- Brings any of three optical filters, each 50 x 50 x 3 mm, under a camera by hand. 500 a year.
- Track: coated steel, 84 mm wide and 277 mm long inside, with 1 mm inside radii along its floor. A 44 mm square window lies at its centre.
- Datum: the middle of the slider's underside; x along the track, y toward the rear.
- Steps: 54 mm, one each side of centre.
- Knob: M4 stem, 8 mm long, enters the front face at x 0, 8 mm up.
- Detent: 5 mm ball on a 4.6 mm spring, in the rear face at x 0, 7 mm up. The spring's inner end sits at y 28.5.
- A hold-down strip lies on top, with M3 screws at x ±15, y 33.
- Room above the track floor: 29 mm, to the lens.
- Filters drop in from above and must not be scratched. Pushing may take 12 N at most.

Acetal slides on painted steel without grease, which would mist up filters, and it doesn't scratch glass. The slider is milled from black plate in two set-ups, with the edge holes drilled in a jig.

It is 166 x 83 x 12 mm, 0.5 mm clear of the track at each side. Lower edges have a 0.8 mm chamfer, since square ones would ride up on the track's bend radii.

Each pocket is 50.4 mm square and 4 mm deep, so a 3 mm filter lies 1 mm below the top. A 44 mm window under it leaves a ledge about 3 mm wide. Round cutters can't make square corners, so 5 mm corner reliefs make room for the filter's own. At 54 mm pitch, 3.6 mm stays between pockets, 1.6 mm at the reliefs.

The 12 mm thickness leaves 2.4 mm over the 5.2 mm detent bore. That bore is 13 mm deep and stops 3.3 mm short of the middle pocket. The knob's hole is 12 mm deep and stops 4.3 mm short.

The part in build123d (millimetres):

```python
"""Slider."""

from build123d import *

THIN = 1
TRAY_W = 86
FILTER = 50
FILTER_PITCH = 54
FILTER_PLAY = 0.4
FILTER_WINDOW = 44
FILTER_SEAT = 4
SLIDER_L, SLIDER_W, SLIDER_T, SLIDER_EDGE, DOGBONE_D, DOGBONE_IN = 166, TRAY_W - 2 * THIN - 1, 12, 0.8, 5, 1.5
STEM_Z = 8
STEM_THREAD = 8
BALL_Z = 7
DETENT_BORE = 5.2
DETENT_DEPTH = 13
KEEPER_SCREW = (15, 33)
X, Y, Z = Vector(1, 0, 0), Vector(0, 1, 0), Vector(0, 0, 1)
SIDES = (-1, 1)


def at(point, out):
    """A place on a face: z points out of it and x lies level."""
    return Location(Plane(point, x_dir=Z.cross(out) if abs(out.Z) < 1 else X, z_dir=out))


KEEPER_SCREWS = [Pos(s * KEEPER_SCREW[0], KEEPER_SCREW[1], THIN) for s in SIDES]


def block(x, y, z, mode=Mode.ADD):
    """A box between two x, two y and two z; a single number is a size about the middle."""
    spans = [s if isinstance(s, tuple) else (-s / 2, s / 2) for s in (x, y, z)]
    with Locations(tuple(sum(s) / 2 for s in spans)):
        Box(*[abs(b - a) for a, b in spans], mode=mode)


def rod(d, z0, z1, mode=Mode.ADD):
    with Locations((0, 0, (z0 + z1) / 2)):
        Cylinder(d / 2, abs(z1 - z0), mode=mode)


def pierce(places, size, origin=Pos(), depth=7):
    """A hole (size is a diameter) or a window through the sheet at each place."""
    with Locations(*[origin.inverse() * p for p in places]):
        if isinstance(size, tuple):
            Box(*size, 2 * depth, mode=Mode.SUBTRACT)
        else:
            Hole(size / 2, depth)


def flat(size, t, radius, window=None):
    """A rounded rectangle of sheet, or a frame of it."""
    with BuildPart() as p:
        with BuildSketch():
            RectangleRounded(*size, radius)
            if window:
                RectangleRounded(*window, 2, mode=Mode.SUBTRACT)
        extrude(amount=t)
    return p.part


seat = FILTER + FILTER_PLAY
with BuildPart() as p:
    add(flat((SLIDER_L, SLIDER_W), SLIDER_T, 3))
    chamfer(p.edges().group_by(Axis.Z)[0], SLIDER_EDGE)
    with GridLocations(FILTER_PITCH, 1, 3, 1):
        add(flat((FILTER_WINDOW, FILTER_WINDOW), SLIDER_T, 4), mode=Mode.SUBTRACT)
        block(seat, seat, (SLIDER_T - FILTER_SEAT, SLIDER_T), Mode.SUBTRACT)
        with GridLocations(seat - 2 * DOGBONE_IN, seat - 2 * DOGBONE_IN, 2, 2):
            rod(DOGBONE_D, SLIDER_T - FILTER_SEAT, SLIDER_T, Mode.SUBTRACT)
    pierce(KEEPER_SCREWS, 3, depth=SLIDER_T)
    pierce([at((0, -SLIDER_W / 2, STEM_Z), -Y)], 4, depth=STEM_THREAD + 4)
    pierce([at((0, SLIDER_W / 2, BALL_Z), Y)], DETENT_BORE, depth=DETENT_DEPTH)

result = p.part
```
